The vertical slide of a robot's head is referenced by a light barrier near its top. This part rides on the slide's carriage and cuts the light. Origin: the left fixing thread, on the carriage's top face; x right, y back, z up, with the slide fully raised.

- M3 threads at x 0 and x 10, y 0.
- The carriage's right side is at x 17 and runs back to y 25.5.
- A turning ball screw, 12 mm across, rises from the carriage at (−2, 11).
- A fixed block lies 9.5 mm above the carriage's top.
- The sensor's slot is open to the left: x 23.5 to 31.5, y 16.8 to 22.8, light at z −5.
- The light is cut over the last 3 mm of upward travel and free lower down.
- Speed 400 mm/s; 400 needed a year.

The slot lies behind and beside the fixing screws, and the ball screw stands in the direct way. So the flag goes round: a foot on the carriage's top, an arm to the back, then down beside the carriage and out into the slot. All of it comes from one piece of 1 mm galvanised sheet with a single bend.

The foot's rear edge stays 1.5 mm in front of the ball screw. The arm is 4 mm wide and starts at x 17.5, so its lower part passes the carriage's side with 0.5 mm to spare. With a pan-head screw on it, the foot still leaves about 6 mm below the fixed block.

The blade stands at y 19.8, the middle of the slot, with 2.5 mm free on each side. It reaches 5.5 mm into the fork. Its upper edge is at z −2, which is 3 mm above the light, so the light is cut 3 mm before the top.

The part in build123d (millimetres):

```python
"""Home flag. Stands on the Z carriage."""

from build123d import *

CLEAR = {3: 3.4, 4: 4.5, 5: 5.5, 6: 6.6, 8: 9}
SEAT_D = {3: 6, 4: 7.5, 5: 9, 6: 11}
FLAG_HOLES = (0, 10)
WAY = {"+X": Vector(1, 0, 0), "-X": Vector(-1, 0, 0), "+Y": Vector(0, 1, 0), "-Y": Vector(0, -1, 0), "+Z": Vector(0, 0, 1), "-Z": Vector(0, 0, -1)}


def pad(x, y, z, r=0, along="Z", mode=Mode.ADD):
    """A block between limits; its edges along one axis are rounded by r."""
    plane, u, v, w = {"X": (Plane.YZ, y, z, x), "Y": (Plane.ZX, z, x, y), "Z": (Plane.XY, x, y, z)}[along]
    with BuildSketch(plane.offset(min(w))) as outline:
        with Locations((sum(u) / 2, sum(v) / 2)):
            RectangleRounded(abs(u[1] - u[0]), abs(v[1] - v[0]), r) if r else Rectangle(abs(u[1] - u[0]), abs(v[1] - v[0]))
    extrude(outline.sketch, abs(w[1] - w[0]), dir=WAY["+" + along], mode=mode)


def turned(*points):
    """The solid that an outline of (diameter, z) makes about Z."""
    with BuildPart() as solid:
        with BuildSketch(Plane.XZ):
            Polygon(*[(d / 2, z) for d, z in points], align=None)
        revolve(axis=Axis.Z)
    return solid.part


def seats(way, spots):
    """Places whose -z points the way that a drill or screw goes in."""
    return [Location(Plane(spot, z_dir=-(WAY[way] if isinstance(way, str) else way))) for spot in spots]


def bored(way, spots, *steps, point=False, lead=0):
    """Holes of steps (diameter, depth) from their mouths, with a lead-in chamfer or a drill's point."""
    outline, top = [(0, 0), (steps[0][0] + 2 * lead, 0)] if lead else [(0, 0)], lead
    for d, depth in steps:
        outline, top = outline + [(d, -top), (d, -depth)], depth
    tool = turned(*outline, (0, -top - (0.3 * steps[-1][0] if point else 0)))
    with Locations(*seats(way, spots)):
        add(tool, mode=Mode.SUBTRACT)


def clearance(m, length, way, spots, seat=0):
    bored(way, spots, *([(SEAT_D[m], seat)] if seat else []), (CLEAR[m], length))


def folded(plane, corners, t, r):
    """The section of a bent sheet, from the corners of its middle line; r is the inside radius."""
    with BuildSketch(plane) as section:
        with BuildLine():
            FilletPolyline(*corners, radius=r + t / 2)
        trace(line_width=t)
    return section.sketch


with BuildPart() as flag:
    pad((-4.5, 21.5), (-4, 3.5), (0, 1))
    extrude(folded(Plane.YZ.offset(17.5), [(0, 0.5), (19.8, 0.5), (19.8, -10)], 1, 1), 4, dir=WAY["+X"])
    pad((17.5, 29), (19.3, 20.3), (-10, -2))
    clearance(3, 1, "-Z", [(x, 0, 1) for x in FLAG_HOLES])

result = flag.part
```
